- Lowest quarter of the tapering tail of an air-filled display hull. The hull's air enters here.
- Datum: the hull's axis at the rear edge of its cylindrical part, which has a radius of 800 mm and laps 15 mm over this panel.
- A flat disc of Ø500 closes the tail 1,660 mm aft and laps 15 mm over its edge.
- Side seams run 45° either side of the keel. Their outline leaves the cylinder on a 3,300 mm arc and turns into the flat end on a 170 mm arc.
- The hull lies 5° nose up. A level air duct for a Ø99.3 spigot arrives from behind on the keel line, centred 408 mm below the axis at the end plane. It needs 25 mm of lap.
- Carries four 4 kg sand bags and up to 400 Pa.
- Indoors; flame-retardant cloth only. The maker sews flat-cut cloth and has no moulds.
- Ten a year.

This surface curves both ways and there is no mould, so it is sewn from three flat gores of 0.25 mm flame-retardant coated polyester. Each covers 30° and is 419 mm wide at the front. The 320 N/m of hoop tension is light work for this cloth.

With three gores, the middle one straddles the keel. The air inlet spans about 14° there, so it sits in whole cloth and crosses no seam.

The inlet is a sleeve of Ø99.3 outside, the same as the spigot, so one duct size fits both. It is set level, 5° off the hull's axis, and runs out to the end plane to give the duct its 25 mm lap.

The gores turn into the flat end and leave an opening of Ø470 for the Ø500 disc. Side allowances of 12 mm turn in, and the front edge runs on 15 mm under the cylinder.

The model, in build123d:

```python
"""Tail belly panel. The origin is on the hull's axis, 1,900 mm ahead of the brief's datum; X runs aft, and the keel lies midway between +Y and +Z."""

import functools
from math import acos, asin, cos, degrees, pi, radians, sin, sqrt, tan
from build123d import *

CLOTH = 0.25  # flame-retardant polyurethane-coated polyester, 125 g/m2
HEAVY = 0.8  # wear cloth, 400 g/m2
ALLOWANCE, LAP = 12, 15  # plain seams turn inside, ring seams lap
GORE = 30  # twelve gores go round
WELT, WELT_FOOT, WELT_ANGLES = 2, 40, (18, 86)  # the nose's seams stand as low ridges, between these angles from its tip
RUN_OUT, FAR = 20, 6000  # a pad runs on past its panel; a side that is not trimmed
HULL_R, HULL_L = 800, 3560
CROWN_R, KNUCKLE_R = 850, 780
CAP_X, CAP_R = 9, 100
TAIL_X, TAIL_R, SHOULDER_R = 1900, 3300, 170
CLOSURE_R = 235
ATTITUDE = 5  # nose up: it lies on its belly and the heels of its fins
NOSE_L = CROWN_R - sqrt((CROWN_R - KNUCKLE_R) ** 2 - (HULL_R - KNUCKLE_R) ** 2)
NOSE_Z = TAIL_X * sin(radians(ATTITUDE)) + TAIL_R + HEAVY - (TAIL_R - HULL_R) * cos(radians(ATTITUDE))
HULL = Pos(0, 0, NOSE_Z) * Rot(0, ATTITUDE, 0)
POCKET_XS = (2020, 2420)
POCKET_W = 170
BAG_X = 2045
BAG_L = 360
BAG_W = 124
BAG_H = 70
BAG_R = 40
BAG_SLOPE = 6
WEAR_XS, WEAR_W = (1640, 2800), 750  # under all four bags and across the ring seam
DUCT_D = 100
DUCT_LAP = 25
POD_Y, INTAKE_X = 1000, 1650
NACELLE = [(160, 0), (15, 50), (20, -95), (190, -25), (600, -20), (4500, -8), (180, 0), (2400, 6), (405, 0), (900, -10), (85, -78)]
FAIRING_X, FAIRING_Y, FAIRING_YAW = 1335, 735, 4
FAIRING = [(20, 0), (60, -35), (200, -25), (760, -24), (2400, -16), (330, 0), (900, -12)]
FLANGE_X, FLANGE_Y, FLANGE_Z = 1320, 690, 285  # the flange round the pod's open root lies flat on the hull; it is squared off
SPINNER_X, SPINNER_SEAM = 3560, 3655
SPINNER = [(20, 0), (25, -45), (100, -45), (75, -50), (45, -32)]
ROOT_Y, TIP_Y, FIN_Y = 1290, 2595, 2700
WING = [(1060, 2000, 3430, 80), (1334, 2195, 3680, 125), (1608, 2395, 3940, 160), (1882, 2615, 4180, 170), (2156, 2865, 4395, 158), (2430, 3145, 4575, 130), (2704, 3510, 4700, 65)]
WING_TAPER, WING_FULLNESS = 0.25, 0.15
FIN_TE, FIN_HALF, FIN_TIP_X = 4790, 564, 4415
FIN_APEX_X, FIN_KINK = 3290, (3870, 228)
FIN = [(-8, 0, 0, 0, 100, 1200, 110, 45), (52, 0, 0, 0, 100, 1200, 110, 45), (95, 45, 100, 130, 62, 1200, 100, 70), (95, 130, 280, 380, 30, 1200, 90, 100)]
HEEL_X, HEEL_Z = 4660, -500
DUCT_Z = 259
SPIGOT_D = 99.3
BELLY = Rot(225, 0, 0)
NACELLE_AT, FAIRING_AT = Pos(0, POD_Y), Pos(FAIRING_X, FAIRING_Y) * Rot(0, 0, FAIRING_YAW)
DUCT_X = (HULL * Pos(HULL_L, 0, (DUCT_Z - NOSE_Z + HULL_L * sin(radians(ATTITUDE))) / cos(radians(ATTITUDE)))).position.X - DUCT_LAP


def extent(lo, hi):
    return Solid.make_box(*(b - a for a, b in zip(lo, hi)), Plane(lo))


def polar(r, angle):
    return Vector(r * cos(radians(angle)), r * sin(radians(angle)))


def contour(start, heading, steps):
    """Tangent lines and arcs, and the point at which they end."""
    edges, at = [], Vector(start)
    for size, turn in steps:
        if turn:
            arm = polar(size, heading + (-90 if turn > 0 else 90))
            edges.append(Edge.make_three_point_arc(at, at - arm + arm.rotate(Axis.Z, turn / 2), end := at - arm + arm.rotate(Axis.Z, turn)))
        else:
            edges.append(Edge.make_line(at, end := at + polar(size, heading)))
        at, heading = end, heading + turn
    return edges, at


def turned(start, heading, steps, wall):
    """A body of revolution about X; with wall, the room inside it."""
    edges, end = contour(start, heading, [(size + wall * ((turn > 0) - (turn < 0)), turn) for size, turn in steps])
    with BuildPart() as part:
        with BuildSketch():
            with BuildLine():
                add(edges)
                Polyline(end, (end.X, 0), (start[0], 0), *([start] if start[1] else []))
            make_face()
        revolve(axis=Axis.X)
    return part.part


@functools.cache
def hull_body(wall=0):
    crown = degrees(asin((HULL_R - KNUCKLE_R) / (CROWN_R - KNUCKLE_R)))
    cap = degrees(acos((CROWN_R - CAP_X - wall) / (CROWN_R - wall)))
    tail = degrees(asin((HULL_L - SHOULDER_R - TAIL_X) / (TAIL_R - SHOULDER_R)))
    steps = [(CROWN_R, cap - crown), (KNUCKLE_R, crown - 90), (TAIL_X - NOSE_L, 0), (TAIL_R, -tail), (SHOULDER_R, tail - 90)]
    return turned((CAP_X + wall, (CROWN_R - wall) * sin(radians(cap))), 90 - cap, steps, wall)


def stem(x, r):
    """Keeps an end of the hull open."""
    return Solid.make_cylinder(r, 6 * RUN_OUT, Plane.YZ.offset(x - 3 * RUN_OUT))


def nose_body(wall=0):
    """The dome, with the two seams that lie within a quarter of it."""
    dome = hull_body(wall) + stem(CAP_X, CAP_R + ALLOWANCE - wall)
    if wall > CLOTH:
        return dome
    knuckle = Pos(NOSE_L, HULL_R - KNUCKLE_R)
    section = Face(Wire.make_polygon([(wall - KNUCKLE_R - WELT, 0, 0), *[(wall - KNUCKLE_R + 3 * WELT, 0, side * WELT_FOOT) for side in (1, -1)]]))
    spare = degrees(wall / KNUCKLE_R)
    welt = knuckle * Rot(0, 0, spare - WELT_ANGLES[1]) * Solid.revolve(section, WELT_ANGLES[1] - WELT_ANGLES[0] - 2 * spare, Axis.Z)
    return dome + [Rot(angle, 0, 0) * welt for angle in range(GORE, 90, GORE)]


def over_hull(lift):
    """The hull's outside, grown by so much: the barrel laps over the tail."""
    return Rot(-90, 0, 0) * (hull_body(-lift) + Solid.make_cylinder(HULL_R + CLOTH + lift, TAIL_X + lift - NOSE_L, Plane((NOSE_L, 0, 0), x_dir=(0, 1, 0), z_dir=(1, 0, 0))))


def tail_body(wall=0):
    return hull_body(wall) + stem(HULL_L, CLOSURE_R + ALLOWANCE - wall)


def duct_sleeve(wall=0):
    """The air inlet under the tail, level with the blower's outlet and as wide. The duct laps over it."""
    level = Solid.make_cylinder(SPIGOT_D / 2 - min(wall, CLOTH), 7 * DUCT_D, Plane((DUCT_X - 5 * DUCT_D, 0, DUCT_Z), z_dir=(1, 0, 0)))
    return (HULL * BELLY).inverse() * level


def aerofoil(y, front, back, half, count=24):
    """A blown-up wing section: both edges are round."""
    turns = [2 * pi * k / count + pi / 2 for k in range(count)]
    points = [Vector((front + back) / 2 + (back - front) / 2 * cos(t), y, half * sin(t) * (1 - WING_TAPER * cos(t) + WING_FULLNESS * cos(t) ** 2)) for t in turns]
    return Wire([Edge.make_spline(points, periodic=True, parameters=list(range(count + 1)))])


@functools.cache
def wing_body(wall=0):
    slant = 1.3 * wall  # the wall of a swept edge, along X
    return Solid.make_loft([aerofoil(y, front + slant, back - slant, half - wall) for y, front, back, half in WING])


def fin_line(side, row, drop, edge):
    """One control line of a fin: for each rounded corner its start, its point, its end and the weight that makes it an arc."""
    out, lead, tip, trail, *radii = row
    points = [Vector(FIN_APEX_X, 0), Vector(FIN_KINK), Vector(FIN_TIP_X, FIN_HALF), Vector(FIN_TE, FIN_HALF), Vector(FIN_TE, 0)]
    sides = [Axis(a + (b - a).normalized().rotate(Axis.Z, -90) * (inset + edge), b - a) for a, b, inset in zip(points, points[1:], (lead, lead, tip, trail))]
    upper = [(a.intersect(b), r + edge * way) for a, b, r, way in zip([Axis.X, *sides], sides, radii, (-1, 1, -1, -1))]
    ring = [(Vector(p.X, FIN_Y + side * (out - drop), half * p.Y), r) for half, some in ((1, upper), (-1, upper[:0:-1])) for p, r in some]
    line = []
    for k, (p, r) in enumerate(ring):
        before, after = (p - ring[k - 1][0]).normalized(), (ring[(k + 1) % len(ring)][0] - p).normalized()
        turn = radians(before.get_angle(after)) / 2
        line.append((p - before * r * tan(turn), p, p + after * r * tan(turn), cos(turn)))
    return line


@functools.cache
def fin_body(side, wall=0):
    """The inner (-1) or outer (1) half of a fin as a pillow, run on a little past its middle."""
    lines = [fin_line(side, row, wall * drop, wall * edge) for row, drop, edge in zip(FIN, (-0.1, 0.5, 1, 1), (1, 1, 0.5, 0))]
    count = range(len(lines[0]))
    rounds = [Face.make_bezier_surface([list(line[k][:3]) for line in lines], [[1, line[k][3], 1] for line in lines]) for k in count]
    flanks = [Face.make_bezier_surface([[line[k - 1][2], line[k][0]] for line in lines]) for k in count]
    rims = [Wire([e for k in count for e in (Edge.make_line(line[k - 1][2], line[k][0]), Edge.make_bezier(*line[k][:3], weights=[1, line[k][3], 1]))]) for line in (lines[0], lines[-1])]
    return Solid(Shell([*rounds, *flanks, *map(Face, rims)]))


@functools.cache
def whole_fin(wall=0):
    outer = fin_body(1, wall) & extent((0, FIN_Y, -FAR), (FAR, FAR, FAR))
    return outer.fuse(outer.mirror(Plane.XZ.offset(-FIN_Y)), glue=True)


def fin_with_wing_tip(wall=0):
    return fin_body(-1, wall) + (wing_body(wall) & extent((0, TIP_Y - 2 * RUN_OUT, -FAR), (FAR, FAR, FAR)))


def spinner_body(wall=0):
    return NACELLE_AT * turned((SPINNER_X + wall, 0), 90, SPINNER, wall)


@functools.cache
def pod_parts(wall=0):
    return {"nacelle": NACELLE_AT * turned((INTAKE_X + wall, 0), 90, NACELLE, wall),
            "fairing": FAIRING_AT * turned((wall, 0), 90, FAIRING, wall),
            "stub": spinner_body(wall),
            "wing root": wing_body(wall) & extent((0, 0, -FAR), (FAR, ROOT_Y + 2 * RUN_OUT, FAR)),
            "flange": over_hull(max(CLOTH - wall, 0))}


@functools.cache
def pod_body(wall=0):
    """Nacelle, fairing and wing root. The pod has no wall of its own on the hull: its root is open, with a flange all round."""
    with BuildPart() as part:
        for body in pod_parts(wall).values():
            add(body)
    return part.part


def bag_body(length, wall):
    """A rounded block that is half sunk in the belly."""
    floor = HULL_R - TAIL_R + sqrt(TAIL_R**2 - (BAG_X - TAIL_X) ** 2)
    with BuildPart() as part:
        Box(length - 2 * wall, BAG_W - 2 * wall, 2 * (BAG_H - wall))
        fillet(part.edges(), BAG_R - wall)
    return Pos(BAG_X, 0, -floor) * Rot(0, -BAG_SLOPE, 0) * Pos(length / 2, 0) * part.part


def pocket_body(wall=0):
    return extent((TAIL_X + RUN_OUT, -POCKET_W, -HULL_R - 3 * RUN_OUT), (HULL_L, POCKET_W, -HULL_R / 2)) - hull_body(2 * CLOTH - wall) + bag_body(BAG_L + 4 * BAG_R, wall)


PANELS = {
    "nose": (nose_body, (CAP_X, 0, 0), (NOSE_L + LAP, FAR, FAR), "-x -y -z", CLOTH),
    "tail": (tail_body, (TAIL_X - LAP, 0, 0), (HULL_L, FAR, FAR), "+x -y -z", CLOTH),
    "tail belly": (lambda wall: tail_body(wall) + duct_sleeve(wall), (TAIL_X - LAP, 0, 0), (HULL_L, FAR, FAR), "+x -y -z", CLOTH),
    "pod": (pod_body, (FLANGE_X, FLANGE_Y, 0), (SPINNER_SEAM, ROOT_Y, FLANGE_Z), "+x +y -z", CLOTH),
    "spinner": (spinner_body, (SPINNER_SEAM, 0, -FAR), (FAR, FAR, FAR), "-x", CLOTH),
    "wing": (wing_body, (0, ROOT_Y + CLOTH, 0), (FAR, TIP_Y - CLOTH, FAR), "-y +y -z", CLOTH),
    "fin inner": (fin_with_wing_tip, (0, TIP_Y, -FAR), (FAR, FIN_Y, FAR), "-y +y", CLOTH),
    "fin outer": (lambda wall: fin_body(1, wall), (0, FIN_Y, -FAR), (FAR, FAR, FAR), "-y", CLOTH),
    "pocket": (pocket_body, (POCKET_XS[0], -POCKET_W / 2, -HULL_R), (POCKET_XS[1], POCKET_W / 2, -HULL_R + 3 * BAG_H), "", CLOTH),
    "wear strip": (lambda wall: Rot(180, 0, 0) * over_hull(HEAVY - wall), (WEAR_XS[0], -WEAR_W / 2, -FAR), (WEAR_XS[1], WEAR_W / 2, -HULL_R / 2), "", HEAVY),
    "heel": (lambda wall: whole_fin(wall - HEAVY), (HEEL_X, 0, -FAR), (FAR, FAR, HEEL_Z), "", HEAVY),
}


def trim(name, seam, free):
    """A panel's box, grown by one amount at its seams and by another on its other sides."""
    _, lo, hi, seams, _ = PANELS[name]
    by = lambda side: seam if side in seams else free
    return extent([v - by("-" + a) for v, a in zip(lo, "xyz")], [v + by("+" + a) for v, a in zip(hi, "xyz")])


@functools.cache
def pad(name):
    """What lies inside a panel, on a plinth that its allowances turn in to."""
    body, _, _, seams, cloth = PANELS[name]
    inside = trim(name, -cloth, RUN_OUT)
    if not seams:
        return body(cloth) & inside
    plinth = body(ALLOWANCE) & (trim(name, RUN_OUT, RUN_OUT) - inside)
    return (body(cloth) & inside).fuse(*plinth.solids(), glue=True)


@functools.cache
def panel(name):
    """The cloth between a panel's body and its pad."""
    outside = trim(name, 2 * RUN_OUT, 2 * RUN_OUT) - PANELS[name][0](0)
    return trim(name, 0, 0).cut(Compound([*outside.solids(), *pad(name).solids()]))


name = "tail belly"
mirrored = False

cloth = mirror(panel(name), Plane.XY) if mirrored else panel(name)
with BuildPart() as part:
    add(cloth)

result = part.part
```
